Between a steel torsion spring and the plastic friction lining of a belt tensioner's damper, something must spread the spring's side thrust and stop the lining from turning. Take the coil's axis, the floor and the wire's end at 0° as datum. The coil is 45 mm outside, of 6 × 5 mm wire, and its end's middle is 4 mm over the floor; the end's outer edge is broken by 0.35 mm. The end pushes up to 1,600 N along its tangent towards a flat cast butt, which stands 1 mm behind it and reaches out to 23 mm radius and up to 6.2 mm over the floor; the coil answers with an equal thrust outward at 90°. The lining will be moulded on the outside from 30° to 150°, up to 14 mm high, and rubs on a wall of about 25 mm radius. The joint must have no lash under flutter, at up to 120 °C, in 100,000 tensioners a year.

The thrust needs a hard, thin back, so this is 1 mm DC01 strip: pierced, notched, bent and curled in a progressive die, then case hardened where the wire frets it, and coated.

The strip follows the coil's outside at 22.5 mm radius as far as 150° and ends in a 2 mm straight tail. At 0° it turns inward as a heel, which fills the 1 mm between wire and butt. The spring's own push clamps it there, so no play can open. Wire, heel and butt overlap by 5.65 × 4.7 = 26.6 mm², which puts about 1,600/26.6 = 60 MPa on the heel.

Heel and neck are notched to 5.5 mm high, from 1 to 6.5 mm over the floor. That covers the wire's end and keeps the bend off the floor. The rest is 14 mm high, the lining's full height. Four 5 mm holes, 30° apart, let the moulded lining key through the steel.

CAD program (OpenSCAD, mm):

```openscad
// Shoe band. The shoe's steel back spreads the coil's thrust; the wire's end clamps its heel, so the damper has no lash

$fn = 96;

FILLET = 1;
CUP_D = 57.5;
WIRE_W = 6;
WIRE_H = 5;
COIL_D = 39;
WIRE_LIFT = 4;
SHOE_SPAN = 120;
SHOE_H = 14;
PEGS = 4;
PEG_D = 5;
BAND_T = 1;
BAND_BEND = 0.5;
BAND_TAIL = 2;
BAND_NECK = 10;
BAND_END = 90 + SHOE_SPAN / 2; // the band's arc, in degrees from the wire's end
COIL_INSIDE = (COIL_D - WIRE_W) / 2;
COIL_OUTSIDE = (COIL_D + WIRE_W) / 2;
HEEL_FOOT = FILLET;
HEEL_TOP = WIRE_LIFT + WIRE_H / 2;
ARC_STEP = 2; // degrees per facet

function polar(radius, angle) = radius * [cos(angle), sin(angle)];

function arc(radius, start, end) =
    let (steps = ceil(abs(end - start) / ARC_STEP))
    [for (i = [0 : steps]) polar(radius, start + (end - start) * i / steps)];

module sector(inner, outer, start, end) {
    polygon(concat(arc(outer, start, end), arc(inner, end, start)));
}

// They key the shoe in the holes of its band
module pegs() {
    step = SHOE_SPAN / PEGS;
    for (i = [0 : PEGS - 1])
        rotate(90 - (SHOE_SPAN - step) / 2 + i * step)
            translate([COIL_OUTSIDE, 0, SHOE_H / 2])
                rotate([0, 90, 0])
                    cylinder(d = PEG_D, h = 3 * BAND_T, center = true);
}

// centre of the bend between the heel and the neck
bend_x = (COIL_OUTSIDE - BAND_BEND - BAND_BEND * sin(BAND_NECK)) / cos(BAND_NECK);

function bend(radius, start, end) =
    [for (p = arc(radius, start, end)) [bend_x, BAND_BEND] + p];

function tail(radius) = polar(radius, BAND_END) + polar(BAND_TAIL, BAND_END + 90);

outside = COIL_OUTSIDE + BAND_T;

module neck() {
    linear_extrude(SHOE_H)
        sector(COIL_INSIDE - 1, CUP_D / 2, -BAND_NECK, BAND_NECK);
}

module band() {
    difference() {
        linear_extrude(SHOE_H)
            polygon(concat(
                [[COIL_INSIDE, 0]],
                bend(BAND_BEND, -90, BAND_NECK),
                arc(COIL_OUTSIDE, BAND_NECK, BAND_END),
                [tail(COIL_OUTSIDE), tail(outside)],
                arc(outside, BAND_END, BAND_NECK),
                bend(BAND_BEND + BAND_T, BAND_NECK, -90),
                [[COIL_INSIDE, -BAND_T]]
            ));
        translate([0, 0, HEEL_FOOT - SHOE_H]) neck();
        translate([0, 0, HEEL_TOP]) neck();
        pegs();
    }
}

band();
```
